A chromatography machine keeps its pumps in a wet compartment at the left. Design the wall that closes it at the front and right, and carries what is inside. Datum: the wall's right face, the machine's front and the bench; mm.
- Base top: 12 up. Rear panel: 428 back; M4 screws 12 right, at 60, 260, 558 and 590 up.
- Left panel: inner face 80 left; M4 screws 97 back, at 45, 283 and 597 up.
- A column clamp's valve, 12 wide, 40 left, passes through the front at 83 back, from 143 to 458 up; its lines reach 520.
- Guide rods: 14.5 and 65.5 left, 105 back, tops at 610; a stop midway takes 60 N upward.
- The rods' lower channel meets the front at 49 to 74 up; a dropped clamp gives an estimated 1,300 N.
- Two pumps: M4 screws 201, 225, 278 and 302 back, at 85 and 185 up.
- Mixer: M4 screws at 380 back, 84 up, and 400 back, 120 up.
- Flow cell: M3 screws at 355 back, 500 up, and 375 back, 480 up. Split pump: M3 at 390 back, 565 up, and 410 back, 545 up. Splitter: M3 at 385 back, 425 up.
- Column foot: closes the front below 29 up; M4 screws 16 and 64 left, 80 up.
- Tube peg, through the left panel: M4, 97 back, 460 up.
- Bushes for cables and tubes, in 22 mm holes: 200, 290 and 330 back at 430 up; 245 back, 362 up; 300 back, 540 up; 315 back, 366 up; 400 back, 190 up.
- Sill: on the wall's right face, up to 98; its own 22 mm bush, 330 back and 45 up, passes through the wall.
- Bottle tray ribs: 608.5 up before loading.
- 1,000 a year, among solvents.

One folded sheet can be both walls and the rods' upper support, which fixes the rods to the same piece as the slot they must line up with. I use 2 mm 5052-H32, laser-cut, folded, spot welded into the chassis and powder-coated.

The slot is 14 mm wide, 1 mm clear on each side of the valve, and runs up to 566 so the lines can follow the raised clamp. A tab 28 mm wide folds over the rods. The stop's 60 N bends it between rods 51 mm apart: 60 x 51/4 = 765 N mm over 15 mm³ at the hole, or 51 N/mm².

If the front wall took the whole 1,300 N of a dropped clamp, it would pass through the 89 mm of corner below the slot: 1,300/(89 x 2) = 7 N/mm².

The side wall ends at 608, 0.5 mm under the tray's ribs, so it props the tray only under load. Lips of 24 mm at the left and rear hold clinch nuts for the removable panels.

The part in CadQuery (millimetres):

```python
"""Tower. x = 0 is the machine's middle, 98 right of the wall's right face; y = 0 is the machine's front, z = 0 the bench."""

from math import radians, cos, sin
import cadquery as cq

T, BEND_R = 2, 2
B = T + BEND_R
CLEAR = {3: 3.4, 4: 4.5, 5: 5.5}
CLINCH = {3: 4.2, 4: 5.4}
SIDE, BACK, TOP = 180, 430, 614
BASE_Z = 12
TOWER_X, TOWER_Y = -98, 83
SLOT_W, SLOT_Z = 14, (118, 566)
FOOT_Z = 29
LOOP_Y = (315, 355)
COLUMN_X = -138
COLUMN_Y = 36
VALVE_L = 57
CARRIAGE_T = 24
GUIDE_SPAN = 51
GUIDE_Y0, ROOF_Z = COLUMN_Y + VALVE_L + CARRIAGE_T / 2, 612
PUMP_Y, PUMP_Z = (213, 290), 80
STROKE = 60
OVERRUN = 2
PLATE_T = 10
NUT_H = 26
TIE_L = NUT_H + STROKE + 2 * OVERRUN
UP, LEFT, RIGHT, FORE, AFT = (0, 0, 1), (-1, 0, 0), (1, 0, 0), (0, -1, 0), (0, 1, 0)

ROD_SCREWS = [(COLUMN_X + x, GUIDE_Y0) for x in (-GUIDE_SPAN / 2, 0, GUIDE_SPAN / 2)]
MIXER = (390, 78)
CELL, SPLITTER, SPLIT_PUMP = (365, 490), (385, 425), (400, 555)  # in the drained tower, apart from the electronics
BUSHES = {  # in the tower's wall
    "power": (400, 190), "arm": (LOOP_Y[0], 366), "drip": (245, 362), "valves": (200, 430),
    "motors": (290, 430), "signals": (330, 430), "optics": (300, 540),
    "bed": (330, 45),
}
LEFT_SCREWS = [(97, z) for z in (45, 283, 597)]
CLIP = (97, 460)
REAR_SCREWS = [(-86, z) for z in (60, 260, 590, 558)]
FOOT_SCREWS = [(COLUMN_X + x, 80) for x in (-24, 24)]
PUMP_SCREWS = [(y + dy, z + PLATE_T / 2) for z in (PUMP_Z, PUMP_Z + PLATE_T + TIE_L) for y in PUMP_Y for dy in (-12, 12)]
MIXER_SCREWS = [(MIXER[0] + y, MIXER[1] + z) for y, z in ((-10, 6), (10, 42))]
WALL_SCREWS = [(y + s, z - s) for y, z in (CELL, SPLIT_PUMP) for s in (-10, 10)] + [SPLITTER]


def block(x0, x1, y0, y1, z0, z1):
    return cq.Workplane("XY").box(x1 - x0, y1 - y0, z1 - z0, centered=False).translate((x0, y0, z0))


def flange(start, end, out, up, height):
    """Bends a flange toward up on the edge from start to end of the sheet's outer face."""
    plane = cq.Plane(start, out, cq.Vector(out).cross(cq.Vector(up)))
    run = cq.Vector(end) - cq.Vector(start)
    s, c = sin(radians(45)), cos(radians(45))
    return (
        cq.Workplane(plane)
        .moveTo(0, T)
        .lineTo(0, 0)
        .threePointArc((B * s, B - B * c), (B, B))
        .lineTo(B, height)
        .lineTo(T, height)
        .lineTo(T, B)
        .threePointArc((BEND_R * s, B - BEND_R * c), (0, T))
        .close()
        .extrude(run.dot(plane.zDir))
    )


def drill(plane, origin, points, d):
    """Holes through one sheet thickness, behind the plane."""
    return cq.Workplane(plane, origin=origin).pushPoints(points).circle(d / 2).extrude(-T)


WALL, FRONT = (TOWER_X, 0, 0), (0, TOWER_Y, 0)
LEFT_FLANGE, REAR_FLANGE = (-SIDE + 2 * T, 0, 0), (0, BACK - 2 * T, 0)

slot = block(COLUMN_X - SLOT_W / 2, COLUMN_X + SLOT_W / 2, TOWER_Y, TOWER_Y + T, *SLOT_Z).edges("|Y").fillet(3)

result = (
    block(TOWER_X - T, TOWER_X, TOWER_Y + B, BACK - T - B, BASE_Z, ROOF_Z - B)
    .union(flange((TOWER_X, TOWER_Y + B, FOOT_Z), (TOWER_X, TOWER_Y + B, ROOF_Z - B), FORE, LEFT, TOWER_X + SIDE - T - B))
    .union(block(-SIDE + T + B, TOWER_X - B, TOWER_Y, TOWER_Y + T, ROOF_Z - B, TOP))
    .union(flange((-SIDE + T + B, TOWER_Y, FOOT_Z), (-SIDE + T + B, TOWER_Y, TOP), LEFT, AFT, 24))
    .union(flange((TOWER_X, GUIDE_Y0 - 14, ROOF_Z - B), (TOWER_X, GUIDE_Y0 + 14, ROOF_Z - B), UP, LEFT, 75))
    .union(flange((TOWER_X - T, BACK - T - B, 40), (TOWER_X - T, BACK - T - B, ROOF_Z - B), AFT, RIGHT, 24))
    .cut(slot)
    .cut(drill("YZ", LEFT_FLANGE, [*LEFT_SCREWS, CLIP], CLINCH[4]))
    .cut(drill("XZ", REAR_FLANGE, REAR_SCREWS, CLINCH[4]))
    .cut(drill("XZ", FRONT, FOOT_SCREWS, CLINCH[4]))
    .cut(drill("YZ", WALL, PUMP_SCREWS + MIXER_SCREWS, CLEAR[4]))
    .cut(drill("XY", (0, 0, ROOF_Z), ROD_SCREWS, CLEAR[5]))
    .cut(drill("YZ", WALL, WALL_SCREWS, CLEAR[3]))
    .cut(drill("YZ", WALL, [place for name, place in BUSHES.items() if name != "bed"], 22))
    .cut(drill("YZ", WALL, [BUSHES["bed"]], 23))
    .cut(drill("YZ", WALL, [(100, 248)], 4))
)
```
